A wooden play set with swings must not lift off the ground. Ten of these parts tie its feet to footings that the installer provides.

- Datum: the line where the timber's face meets the ground.
- Eight a set stand against upright faces. Two stand against swing legs whose face leans 10 degrees away from the footing bolt.
- The swing legs also slant 24.5 degrees sideways, across a face 50 mm wide. Two of the upright faces, 86 mm wide, are on monkey-bar legs that slant 10 degrees sideways.
- The narrowest timber face is 35 mm wide.
- Each footing has one vertical M10 bolt, at most 40 mm out from the datum. The part may reach 60 mm out and 120 mm up.
- Children swinging in step lift one foot with up to 750 N.
- It stays in wet soil and grass for years.
- Yearly: 16,000 upright and 4,000 leaning.

An angle of flat steel bar needs one bend and a few punched holes, and the same tools make both versions. Only the bend differs: 90 degrees for upright timber, and opened to 100 for the leaning legs. Hot-dip galvanising protects the cut edges and holes in wet ground.

The bar is 30 wide, to fit the 35 face, and 5 thick. The footing bolt's 11 hole lies 32 from the heel. A lift of 750 N over 29.5 bends the bar with 22 N·m, or 177 MPa at the heel, below the yield of 235. A 4 bar would reach about 280 and yield. The bend's radius is 10 on the centre line, two thicknesses.

The foot is 50 long and the back 100 high. Two 6.6 holes, 55 and 85 up, take lag screws well clear of the bend and the timber's end. On a swing leg the bar does not follow the sideways slant, so that its foot lies flat. Its screws then lie 6 to either side of the leg's middle, 19 from the edges, and at the leg's end 13 of the bar's width overhangs.

The model, in FreeCAD:

```python
"""Ground anchor."""

import FreeCAD as App
import Part
from FreeCAD import Vector


def pair(half, middle=0): return middle - half, middle + half


ANCHOR_W, ANCHOR_T, ANCHOR_R, ANCHOR_TOP, ANCHOR_HOLES = 30, 5, 10, 100, pair(15, 70)
ANCHOR_FOOT, FOOTING_BOLT, FOOTING_HOLE = 50, 32, 11  # from the heel
M6_HOLE = 6.6


def nearest_edge(shape, point):
    return min(shape.Edges, key=lambda edge: edge.CenterOfMass.distanceToPoint(point))


# Its heel is the origin, and its foot points along X.
profile = Part.makePolygon([
    Vector(x, -ANCHOR_W / 2, z)
    for x, z in [
        (0, 0),
        (ANCHOR_FOOT, 0),
        (ANCHOR_FOOT, ANCHOR_T),
        (ANCHOR_T, ANCHOR_T),
        (ANCHOR_T, ANCHOR_TOP),
        (0, ANCHOR_TOP),
        (0, 0),
    ]
])
bar = Part.Face(profile).extrude(Vector(0, ANCHOR_W, 0))

# ANCHOR_R is the bend radius of the flat bar's centre line
bar = bar.makeFillet(ANCHOR_R + ANCHOR_T / 2, [nearest_edge(bar, Vector(0, 0, 0))])
bar = bar.makeFillet(ANCHOR_R - ANCHOR_T / 2, [nearest_edge(bar, Vector(ANCHOR_T, 0, ANCHOR_T))])

for up in ANCHOR_HOLES:
    bar = bar.cut(Part.makeCylinder(M6_HOLE / 2, ANCHOR_T, Vector(0, 0, up), Vector(1, 0, 0)))
bar = bar.cut(Part.makeCylinder(FOOTING_HOLE / 2, ANCHOR_T, Vector(FOOTING_BOLT, 0, 0)))

result = bar
Part.show(result)
```
